The duct turns the water from two upright pumps into two jets, from the pump at y −30 to the nose and from the one at y +30 to the tail. Datum: cleaner's middle, x aft, z up from the floor.

- **Pumps:** axes at x −15. Impeller rings 41 mm across, z 134 to 144. Fixed vanes below, of 21.35 mm radius at z 130.5 and bevelled from there up to z 132, must centre the duct.
- **Tower:** x 5.7 to 52.5, y ±11.3 at its top, z 164, growing 1° downward, rises through it.
- **Canopy:** carries the duct at z 127, with screws at (−72, ±16) and (72, ±14). Beside each mouth its outlet recess is open to the pumps' suction side, and the duct must shut it.
- **Cap:** closes the top and shades it; screwed from below at (−46.5, ±45, 152) and (23, ±45.5, 150).
- **Flaps:** hinged at x −66, z 158 and x 76, z 148; shut 40° from upright, 63 mm wide at the bottom.

75 L/min at 5 kPa. No 12 mm finger may reach an impeller. 200,000 yearly.

At 5 kPa the walls carry little, and the cap keeps the sun off, so plain ABS will do, injection moulded with a 2.5 mm floor and walls that taper from 2.5 mm at the foot to about 1.6 mm at the top. The top stays open for the mould, and the cap closes it.

With the axes 60 mm apart, volutes of 57.6 mm leave a wall between them that is 2.4 mm thick at the floor and, with draft, about 1.6 mm under the cap. A shroud rises round each impeller. Its bore is 42.6 mm at the top, which gives the ring 0.8 mm, and it widens downward for draft. At the vanes' height it is about 43.1 mm, so they centre it to about 0.2 mm. A bevel at the foot leads them in.

Both mouths are 56 mm wide, so the flaps lap their rims. The walls are cut off along the shut flaps' plane, which makes them the flaps' stop.

Five bars, 2 mm thick, cross each channel and leave gaps of about 9 mm at most. The cap's screws stand in hollow wells, outside the channels. The floor opening clears the tower by about 0.5 mm to limit leakage.

The part in FreeCAD (millimetres):

```python
"""Duct."""

import math

import FreeCAD as App
import Part
from FreeCAD import Vector

THIN = 2.5  # canopy, cap, duct
DRAFT, RIB_DRAFT = 1.0, 0.6
COVE, THIN_COVE, RIB_COVE = 1.5, 1.2, 0.6  # radii of inside corners: between thick walls, between thin ones, and at the roots of ribs
CLEAR_D = 3.3
WELL_D = 7.4
WELL_WALL = 2.4
WELL_ROOF = 3
CAP_ROWS = [
    (-80, 160, 20, 160, 36, 158, 48, 152, 58, 141),
    (-60, 166, 26, 166, 47, 164, 59, 159, 69, 143),
    (-42, 169, 30, 168, 54, 166, 66, 160, 75, 140),
    (-20, 171, 32, 170, 55, 166, 69, 158, 78, 135),
    (0, 172, 32, 171, 55, 165, 73, 152, 79, 132),
    (17, 172, 30, 171, 51, 165, 67, 154, 75, 132),
    (42, 171, 24, 170, 43, 165, 56, 157, 65, 132),
    (64, 169, 20, 168, 37, 164, 48, 157, 58, 132),
    (68, 167, 19, 166, 37, 162, 48, 155, 57, 131),
    (86, 153, 16, 153, 35, 151, 46, 146, 55, 126),
]
CAP_EASE = (10, 8, 2, 6)
VISOR = [(-90, 0, 0), (-90, 90, 0), (26, 90, 0), (16, 54, 10), (-18, 49, 18), (-21, 0, 0)]  # the raised front of the cap
VISOR_H = 1.5
FRONT_HINGE, REAR_HINGE = (-66, 158), (76, 148)
FLAP_LEAN = 40
FLAP_BAR_D = 4
PUMP_X, PUMP_Y = -15, 30
IMPELLER_D = 41
IMPELLER_LOW = 134
IMPELLER_RING_H = 10
DUCT_Z, VOLUTE_D, MOUTH_HALF, TIP_GAP = 127, 57.6, 28, 0.8
SILL_X = FRONT_HINGE[0] - 16  # the front channel ends in a low wall, which its flap shuts on
DUCT_SCREWS = [(-72, 16), (72, 14)]
CAP_SCREWS = [(-46.5, 45, 152), (23, 45.5, 150)]
WINGS, WING_T = [(-56.6, 42.5), (62.6, 41.5)], 2.2  # x and reach in y: they shut the canopy's recess beside each mouth
GUARDS, GUARD_L, GUARD_T, GUARD_BARS = (-58, 65), 6, 2, 5  # bars across each channel keep fingers out
TOWER = (5.7, 52.5, -11.3, 11.3, 11.2)  # carries the button and the lights


def mitres(points, closed=True):
    """For each corner, the step that moves both of its sides 1 mm to their left."""
    steps, n = [], len(points)
    for k, p in enumerate(points):
        pairs = [(points[k - 1], p)] * (closed or k > 0) + [(p, points[(k + 1) % n])] * (closed or k < n - 1)
        left = [Vector(a[1] - b[1], b[0] - a[0], 0).normalize() for a, b in pairs]
        steps.append((left[0] + left[-1]) * (1 / (1 + left[0].dot(left[-1]))))
    return steps


def anticlockwise(points):
    return points if sum(a[0] * b[1] - b[0] * a[1] for a, b in zip(points, points[1:] + points[:1])) > 0 else points[::-1]


def both_sides(half):
    """A whole outline from its half at +y."""
    return half + [(p[0], -p[1], *p[2:]) for p in half[::-1] if p[1]]


def paired(spots):
    return [(p[0], side * p[1], *p[2:]) for p in spots for side in (-1, 1)]


def oblong(x0, x1, y0, y1, r=0):
    return [(x0, y0, r), (x1, y0, r), (x1, y1, r), (x0, y1, r)]


def course(corners, z, inset, closed=True):
    """The lines and arcs along corners (x, y, radius), moved to their left by inset."""
    spots = [Vector(c[0], c[1], z) + step * inset for c, step in zip(corners, mitres(corners, closed))]
    bends = []
    for k, p in enumerate(spots):
        if corners[k][2]:
            a, b = (spots[k - 1] - p).normalize(), (spots[(k + 1) % len(spots)] - p).normalize()
            half = a.getAngle(b) / 2
            r = max(corners[k][2] - math.copysign(1, b.cross(a).z) * inset, 0.3)
            bends.append([p + a * (r / math.tan(half)), p + (a + b).normalize() * (r / math.sin(half) - r), p + b * (r / math.tan(half))])
        else:
            bends.append([p])
    edges = []
    for bend, following in zip(bends, bends[1:] + (bends[:1] if closed else [])):
        if len(bend) > 1:
            edges.append(Part.Arc(*bend).toShape())
        edges.append(Part.LineSegment(bend[-1], following[0]).toShape())
    return edges


def outline(corners, z=0.0, inset=0.0):
    """A closed wire of lines and arcs from corners (x, y, radius), moved inward by inset."""
    return Part.Wire(course(anticlockwise(list(corners)), z, inset))


def prism(corners, z0, z1, draft=DRAFT, inset=0.0):
    """The outline at z0, carried to z1, where it is smaller by its draft."""
    if not draft:
        return Part.Face(outline(corners, z0, inset)).extrude(Vector(0, 0, z1 - z0))
    ends = [outline(corners, z0, inset), outline(corners, z1, inset + abs(z1 - z0) * math.tan(math.radians(draft)))]
    return Part.makeLoft(ends, True, True)


def post(x, y, d, z0, z1, draft=DRAFT):
    """A round boss or core pin of diameter d at z0, narrowing toward z1."""
    foot, high = Vector(x, y, min(z0, z1)), abs(z1 - z0)
    if not draft:
        return Part.makeCylinder(d / 2, high, foot)
    radii = [d / 2, d / 2 - high * math.tan(math.radians(draft))]
    if z1 < z0:
        radii.reverse()
    return Part.makeCone(radii[0], radii[1], high, foot)


def block(x0, x1, y0, y1, z0, z1):
    return Part.makeBox(x1 - x0, y1 - y0, z1 - z0, Vector(x0, y0, z0))


def screw_well(x, y, z, low, depth):
    """A hollow tower up to z that a screw's head lies in, or its room at a depth."""
    share = min(depth / WELL_ROOF, 1)
    well = post(x, y, WELL_D + 2 * WELL_WALL * (1 - share), z - WELL_ROOF * share, low, -DRAFT)
    return well.rotated(Vector(x, y, 0), Vector(0, 0, 1), -math.copysign(60, y))  # the cone's seam lies within the duct's wall


def spline(guide):
    n = len(guide)
    curve = Part.BSplineCurve()
    curve.buildFromPolesMultsKnots(guide, [4] + [1] * (n - 4) + [4], [float(k) for k in range(n - 2)], False, 3)
    return curve.toShape()


def station(rows, x):
    """The row at x, on curves through the given rows that never overshoot them."""
    k = min(max(sum(r[0] <= x for r in rows) - 1, 0), len(rows) - 2)
    rate = lambda i: [(b - a) / (rows[i + 1][0] - rows[i][0]) for a, b in zip(rows[i], rows[i + 1])]
    lean = lambda i: [2 * p * q / (p + q) if p * q > 0 else 0 for p, q in zip(rate(max(i - 1, 0)), rate(min(i, len(rows) - 2)))]
    h = rows[k + 1][0] - rows[k][0]
    t = (x - rows[k][0]) / h
    return [(1 + 2 * t) * (1 - t) ** 2 * a + t * (1 - t) ** 2 * h * p + t * t * (3 - 2 * t) * b + t * t * (t - 1) * h * q for a, b, p, q in zip(rows[k], rows[k + 1], lean(k), lean(k + 1))]


def eased(corners, lengths):
    """A smooth curve along an open polygon, rounded over the given length at each inner corner."""
    points = [corners[0]]
    for before, p, after, length in zip(corners, corners[1:], corners[2:], lengths):
        points += [p + (before - p) * (length / math.hypot(3 * length, (before - p).Length)), p, p + (after - p) * (length / math.hypot(3 * length, (after - p).Length))]
    return spline(points + corners[-1:])


def mound(rows, ease, depth, step, blend, base):
    """The solid under the skin that the rows give, or under a skin at a depth below it."""

    def corners(x):
        row = [sum(column) / 5 for column in zip(*(station(rows, x + k * blend / 2) for k in range(-2, 3)))]
        half = [(row[k], row[k + 1]) for k in range(2, len(row), 2)]
        run = (Vector(*half[-1], 0) - Vector(*half[-2], 0)).normalize() * 16
        half.append((half[-1][0] + run.x, half[-1][1] + run.y))
        return half[::-1] + [(0, row[1])] + [(-y, z) for y, z in half]

    wires, count = [], round((rows[-1][0] - rows[0][0]) / step)
    for k in range(count + 1):
        x = rows[0][0] + k * (rows[-1][0] - rows[0][0]) / count
        here, points = corners(x), []
        for p, q, down in zip(here, corners(x + 1), mitres(here, closed=False)):
            slope = (Vector(*q, 0) - Vector(*p, 0)).dot(Vector(down).normalize())
            sink = down * (depth * math.hypot(1, slope))
            points.append(Vector(x, p[0] + sink.x, p[1] + sink.y))
        feet = [Vector(x, p.y, base) for p in (points[-1], points[0])]
        sides = [(points[-1], feet[0]), (feet[0], feet[1]), (feet[1], points[0])]
        wires.append(Part.Wire([eased(points, [*ease[::-1], 30, *ease])] + [Part.LineSegment(a, b).toShape() for a, b in sides]))
    return Part.makeLoft(wires, True, False, False, 8)


def middle(edge):
    return (edge.FirstParameter + edge.LastParameter) / 2


def sharp_edges(part, chosen, least=40):
    """Those of the chosen edges along which two faces meet in a sharp inside corner."""
    first, corners = {}, []
    for face in part.Faces:
        for edge in face.Edges:
            if not chosen(edge):
                continue
            spot, key = edge.valueAt(middle(edge)), edge.hashCode()
            u, v = face.Surface.parameter(spot)
            normal, other = face.normalAt(u, v), first.get(key)
            if other is not None and math.degrees(normal.getAngle(other)) > least and part.isInside(spot + (normal - other) * 0.01, 1e-6, False):
                corners.append(edge)
            first[key] = normal
    return corners


def between(low, high):
    """Picks the edges whose middle lies between two heights."""
    return lambda edge: low - 0.01 < edge.valueAt(middle(edge)).z < high + 0.01


def upright(edge):
    return abs(edge.tangentAt(middle(edge)).z) > 0.9


def flap_place(hinge):
    """An outlet flap hangs from its hinge, its outer face away from the middle."""
    turn = App.Rotation(Vector(0, 0, 1), math.copysign(90, hinge[0])) * App.Rotation(Vector(1, 0, 0), 90 - FLAP_LEAN)
    return App.Placement(Vector(hinge[0], 0, hinge[1]), turn)


def duct_channel(way):
    """The plan of the channel to the front or the rear mouth."""
    if way < 0:
        return both_sides([(PUMP_X, MOUTH_HALF, 0), (SILL_X, MOUTH_HALF, 0)])
    return both_sides([(PUMP_X, 39, 0), (46, 39, 20), (62, MOUTH_HALF, 20), (104, MOUTH_HALF, 0)])


def waterway(way, floor, top):
    """A pump's volute and its channel, which curves round the other volute. The pump at -y blows forward, the other aft."""
    channel = anticlockwise(duct_channel(way))
    half, volute_r, wall_r = abs(channel[0][1]), VOLUTE_D / 2, 2 * PUMP_Y - VOLUTE_D / 2
    volute, other = Vector(PUMP_X, way * PUMP_Y, 0), Vector(PUMP_X, -way * PUMP_Y, 0)
    # centres of the roundings where the channel's sides meet the volute and the wall round the other volute
    near = Vector(PUMP_X + way * math.sqrt((volute_r + COVE) ** 2 - (half + COVE - PUMP_Y) ** 2), way * (half + COVE), 0)
    far = Vector(PUMP_X + way * math.sqrt((wall_r + COVE) ** 2 - (PUMP_Y + COVE - half) ** 2), way * (COVE - half), 0)
    sides = [(far.x, -way * half, 0)] + [(x, y, COVE if way < 0 else r) for x, y, r in channel[1:-1]] + [(near.x, way * half, 0)]
    across, to_volute, to_other = Vector(0, -way, 0), (volute - near).normalize(), (other - far).normalize()

    def plan(z, grow):
        def arc(centre, r, *directions):
            return Part.Arc(*[Vector(centre.x, centre.y, z) + Vector(d).normalize() * r for d in directions]).toShape()

        return Part.Wire(course(sides, z, -grow, closed=False) + [
            arc(near, COVE - grow, across, across + to_volute, to_volute),
            arc(volute, volute_r + grow, to_volute * -1, Vector(-way, 0, 0), across),
            arc(other, wall_r - grow, across * -1, (across + to_other) * -1, to_other * -1),
            arc(far, COVE + grow, to_other, to_other + across, across),
        ])

    room = Part.makeLoft([plan(floor, 0), plan(top, (top - floor) * math.tan(math.radians(RIB_DRAFT)))], True, True)
    return room.makeFillet(THIN_COVE, [e for e in room.Edges if e.CenterOfMass.z < floor + 0.01])


floor, top = DUCT_Z + THIN, 173
parts = [post(PUMP_X, y, VOLUTE_D + 2 * THIN, DUCT_Z, top, RIB_DRAFT) for y in (-PUMP_Y, PUMP_Y)]
parts += [prism(duct_channel(way), DUCT_Z, top, RIB_DRAFT, -THIN) for way in (-1, 1)]
parts += [screw_well(x, y, z, DUCT_Z, 0) for x, y, z in paired(CAP_SCREWS)]
parts += [prism(oblong(x - WING_T / 2, x + WING_T / 2, -y, y), DUCT_Z, top, RIB_DRAFT) for x, y in WINGS]
duct = parts[0].fuse(parts[1:]).removeSplitter()
duct = duct.makeFillet(THIN_COVE, sharp_edges(duct, upright))
duct = duct.cut([waterway(way, floor, top + 1) for way in (-1, 1)])
shrouds = [post(PUMP_X, y, IMPELLER_D + 2 * TIP_GAP + 4, DUCT_Z, IMPELLER_LOW + IMPELLER_RING_H - 1) for y in (-PUMP_Y, PUMP_Y)]
duct = duct.fuse(shrouds).removeSplitter()
duct = duct.makeFillet(THIN_COVE, sharp_edges(duct, between(floor, floor)))
bars = [MOUTH_HALF * (2 * k / (GUARD_BARS + 1) - 1) for k in range(1, GUARD_BARS + 1)]
duct = duct.fuse([prism(oblong(x - GUARD_L / 2, x + GUARD_L / 2, y - GUARD_T / 2, y + GUARD_T / 2, 0.8), floor - 1, top, RIB_DRAFT) for x in GUARDS for y in bars])
duct = duct.makeFillet(RIB_COVE, sharp_edges(duct, between(floor, floor)))
duct = duct.cut([block(-45, 45, -50, 40, 0.1 - FLAP_BAR_D / 2 - 0.03, 40).transformed(flap_place(hinge).toMatrix()) for hinge in (FRONT_HINGE, REAR_HINGE)])
duct = duct.cut([block(x - 3, x + 3, -40, 40, z + 1.5, top + 1) for x, z in (FRONT_HINGE, REAR_HINGE)])

# all that lies above the underside of the cap
skin = mound(CAP_ROWS, CAP_EASE, THIN + 0.15, 3, 1.5, 95)
raised = skin.translated(Vector(0, 0, VISOR_H)).common(prism(both_sides(VISOR), 120, 180, 0, THIN + 0.15))
duct = duct.cut(block(-78, 84, -70, 70, 140, top + 2).cut(skin).cut(raised))

for x, y, z in paired(CAP_SCREWS):
    duct = duct.cut(screw_well(x, y, z, DUCT_Z - 1, WELL_ROOF))
    duct = duct.cut(post(x, y, CLEAR_D, z - WELL_ROOF - 1, z + 1, 0))
for y in (-PUMP_Y, PUMP_Y):
    duct = duct.cut(post(PUMP_X, y, IMPELLER_D + 2 * TIP_GAP, IMPELLER_LOW + IMPELLER_RING_H, DUCT_Z - 1, -DRAFT))
    duct = duct.cut(post(PUMP_X, y, IMPELLER_D + 2 * TIP_GAP + 2, DUCT_Z, DUCT_Z + 1, 45))  # leads the fixed vanes in
duct = duct.cut(prism(oblong(*TOWER), DUCT_Z - 1, floor + 2, 0, -1.1))
duct = duct.cut([post(x, y, CLEAR_D, DUCT_Z - 1, floor + 1, 0) for x, y in paired(DUCT_SCREWS)])

result = duct
Part.show(result)
```
